The post joins a meter wire to a transformer winding and carries 5 A. Datum: centre of its clamping face, z up, in mm.

Above: an M4 x 8 screw with 1.7 of washers, so it enters up to 6.3. It is tightened to 1.2 N m. Around: two plastic housing halves close on the post from the sides. Their hexagonal pocket, 10 across flats, grips from z = -3.2 to -5.8. A shelf lies from -7.5 to -8.9 with a 7.3 hole; it must take the push of a screwdriver and stop the post being pulled out.

Below: two enamelled copper wires, 1.25 and 0.71 thick, are soldered on before the post goes into the housing. Nothing may reach below -18, where the coil lies. 200,000 a year.

The hexagon has to carry the torque, so the post is turned from 10 mm hexagon bar. Free-cutting brass suits the turning and tapping. Tin over a nickel barrier lets it take solder.

The hexagon runs 7.5 down and rests on the shelf. Below it a neck, 7 across and 1.6 long, fits the shelf with 0.15 of play a side and 0.2 endwise. A 9.5 foot under the shelf stops the post being pulled up.

The M4 thread is 8.8 deep, 2.5 beyond the screw's deepest reach, so the screw never bottoms before it clamps. The neck keeps (7 - 4) / 2 = 1.5 of wall round it. The drill's point ends inside the foot.

At the bottom is a solder turret, 2.5 across and 3 long. The two wires, one above the other, take 1.96 of that, and a 4 mm collar keeps them on. The post ends at -15.9.

The part in OpenSCAD (millimetres):

```openscad
// Terminal post. The case's halves clamp its hexagon, and their shelves lie in its neck; the leads are hooked round its turret and soldered.

$fn = 96;
eps = 0.01;

CASE_H = 82;
PLINTH_TOP = 85.5;
WALL = 2.2;
SHELF_T = 1.4;
POST_AF = 10;
POST_HEAD = 3.2;
POST_CHAMFER = 30;
NECK_D = 7;
NECK_L = 1.6;
FOOT_D = 9.5;
FOOT_L = 2.8;
// solder turret
PIN_D = 2.5;
PIN_L = 3;
COLLAR_D = 4;
COLLAR_L = 1;
M4 = 4;
M4_DRILL = 3.3;
M4_MOUTH = 4.4;
// the tap's lead ends three and a half pitches below the screw
TAP_DEPTH = 8.8;
DRILL_DEPTH = 10;
POINT = 118;
SHELF_TOP = CASE_H - WALL + SHELF_T;
POST_TOP = PLINTH_TOP + POST_HEAD;
HEX_L = POST_TOP - SHELF_TOP;
POST_L = HEX_L + NECK_L + FOOT_L + PIN_L + COLLAR_L;
POST_CORNER = POST_AF / 2 / cos(30);

// The post's turned outline as (r, z), from its top at z = 0 down.
module post_profile() {
    r = POST_CORNER + eps; // the bevel runs out just past the hexagon's corners
    bevel = (r - POST_AF / 2) * tan(POST_CHAMFER);
    neck_z = -HEX_L;
    foot_z = neck_z - NECK_L;
    pin_z = foot_z - FOOT_L;
    collar_z = pin_z - PIN_L;
    polygon([
        [0, 0], [POST_AF / 2, 0], [r, -bevel], [r, neck_z],
        [NECK_D / 2, neck_z], [NECK_D / 2, foot_z],
        [FOOT_D / 2, foot_z], [FOOT_D / 2, pin_z],
        [PIN_D / 2, pin_z], [PIN_D / 2, collar_z],
        [COLLAR_D / 2, collar_z], [COLLAR_D / 2, -POST_L],
        [0, -POST_L]
    ]);
}

// A blind hole with its drill point, from z = 0 down.
module drilled(d, depth) {
    rotate_extrude()
        polygon([
            [0, eps], [0, -depth - d / 2 / tan(POINT / 2)],
            [d / 2, -depth], [d / 2, eps]
        ]);
}

// A blind hole with a 90 degree countersink, from z = 0 down.
module countersunk(d, mouth, depth) {
    translate([0, 0, -depth])
        cylinder(h = depth + eps, d = d);
    translate([0, 0, -mouth / 2])
        cylinder(h = mouth / 2 + eps, r1 = 0, r2 = mouth / 2 + eps);
}

difference() {
    intersection() {
        rotate_extrude()
            post_profile();
        translate([0, 0, -POST_L - 1])
            cylinder(h = POST_L + 2, r = POST_CORNER, $fn = 6);
    }
    drilled(M4_DRILL, DRILL_DEPTH);
    countersunk(M4, M4_MOUTH, TAP_DEPTH);
}
```
